- Keeps the turning mirror of a 1 kW laser cutting head in place, and closes the hole behind it.
- The mirror is 30 mm across and 4 mm thick. Its reflecting face rests on a shoulder in the head's body, which alone sets its angle. Take that shoulder as zero.
- From the shoulder a 34 H7 bore runs 34 mm back to the body's outer face, which has four M4 threads on a 44 mm circle.
- The mirror must be pressed on evenly, without glue, and come out for cleaning.
- An O-ring of 24 × 2 mm is available as a cushion.
- Stray light inside the head is under 1 W; it must not be reflected back. No dust may enter.
- 1,000 a year.

The body's shoulder aims the mirror, so the holder only has to push. I make it a solid plug with a flange, turned from 6061 bar and anodised black against stray light. How much of the laser's infrared that absorbs is to be tested.

The plug is 33.96 mm across and stops 1 mm short of the shoulder, so metal never lands there before the glass does. Its end has a pocket of 30.1 mm for the mirror. Behind this a 28 mm recess holds the O-ring.

The recess's floor lies 5.7 mm from the shoulder. With 4 mm of glass, the 2 mm cord has 1.7 mm left and is squeezed by 15%. That presses the mirror evenly, whatever the screws' torque.

The flange, 54 mm across and 4 mm thick, seats on the outer face and covers the bore. With four screws out, plug and mirror can be withdrawn.

The model, in CadQuery:

```python
"""Mirror holder."""

import cadquery as cq

SLIP = 0.04
BOTTOM = 1
MIRROR_FACE = 34
MIRROR = (30, 4)
CUSHION = 1.7
EDGE = 0.3

# Spigot, with the mirror's pocket and the cushion's room above it
spigot = (
    cq.Workplane("XY", origin=(0, 0, BOTTOM))
    .circle((34 - SLIP) / 2)
    .extrude(MIRROR_FACE - BOTTOM)
)
spigot = spigot.cut(
    cq.Workplane("XY", origin=(0, 0, BOTTOM))
    .circle(28 / 2)
    .extrude(MIRROR[1] + CUSHION - BOTTOM)
)
spigot = spigot.cut(
    cq.Workplane("XY", origin=(0, 0, BOTTOM))
    .circle((MIRROR[0] + 0.1) / 2)
    .extrude(MIRROR[1] + 0.3 - BOTTOM)
)
spigot = spigot.faces("<Z").edges().chamfer(EDGE)
# Lip between the pocket and the cushion's room
spigot = spigot.edges(cq.selectors.RadiusNthSelector(0)).edges("<Z").chamfer(EDGE)

flange = (
    cq.Workplane("XY", origin=(0, 0, MIRROR_FACE))
    .circle(54 / 2)
    .extrude(4)
    .edges("%CIRCLE")
    .chamfer(EDGE)
)

# Mirror screws
result = (
    spigot.union(flange)
    .copyWorkplane(cq.Workplane("XY", origin=(0, 0, MIRROR_FACE + 4)))
    .polarArray(44 / 2, 45, 360, 4)
    .hole(4.5, 5)
)
```
